Two ball bearings in a robot joint need a steady preload of 150 N, set by feel at assembly and then kept. Your part applies it to the rear one.

Take the bearing's rear face as zero. An aluminium hub with an M24 x 0.5 thread stands out 1.8 mm from it. The bearing's inner ring is 25 mm in the bore and 28.6 mm outside; the seal and outer ring beyond must not be touched. A rotor spins the other way at 2.3 mm. The only access is from the rear, through a 37.4 mm bore, before the rotor goes on.

The joint works indoors, in dry air. 1,200 a year are wanted.

There are 2.3 mm between the bearing and a spinning rotor. At 1.8 mm thick the nut ends flush with the hub and leaves 0.5 mm of air. Its outside is 28.4 mm, so it presses on the inner ring alone.

A hexagon would not fit inside that diameter with a useful wall, so four round notches, 1 mm deep, take a pin socket from the rear. They leave 1.2 mm of metal outside the thread.

The nut is turned from stainless 303, which cuts cleanly and needs no plating on a fine thread. Thread and bearing face are cut in one chucking, so the face presses squarely on the ring. The notches are milled while it is still on the bar, and then it is parted off. Threadlocker keeps the setting.

CAD program (FreeCAD, mm):

```python
"""Preload nut. The bearing's rear face, zero in the brief, lies here at z = 7.8; the rotor is on the side of lower z."""

import FreeCAD as App
import Part
from FreeCAD import Vector

NUT_M, NUT_D, NUT_T, NUT_NOTCHES, NUT_NOTCH_D, NUT_NOTCH_DEPTH = 24, 28.4, 1.8, 4, 3.2, 1  # sets the output bearings' preload
REAR_BEARING_Z = 7.8
NUT_Z = REAR_BEARING_Z - NUT_T


def tube(bore, outside, z0, z1, edge):
    base = Vector(0, 0, z0)
    ring = Part.makeCylinder(outside / 2, z1 - z0, base).cut(Part.makeCylinder(bore / 2, z1 - z0, base))
    return ring.makeChamfer(edge, [e for e in ring.Edges if isinstance(e.Curve, Part.Circle)])


NUT_NOTCH_AT = NUT_D / 2 - NUT_NOTCH_DEPTH + NUT_NOTCH_D / 2

nut = tube(NUT_M, NUT_D, NUT_Z, REAR_BEARING_Z, 0.2)
notch = Part.makeCylinder(NUT_NOTCH_D / 2, REAR_BEARING_Z, Vector(NUT_NOTCH_AT, 0, 0))  # for a pin socket
for k in range(NUT_NOTCHES):
    nut = nut.cut(notch.rotated(Vector(0, 0, 0), Vector(0, 0, 1), k * 360 / NUT_NOTCHES))

result = nut.removeSplitter()
Part.show(result)
```
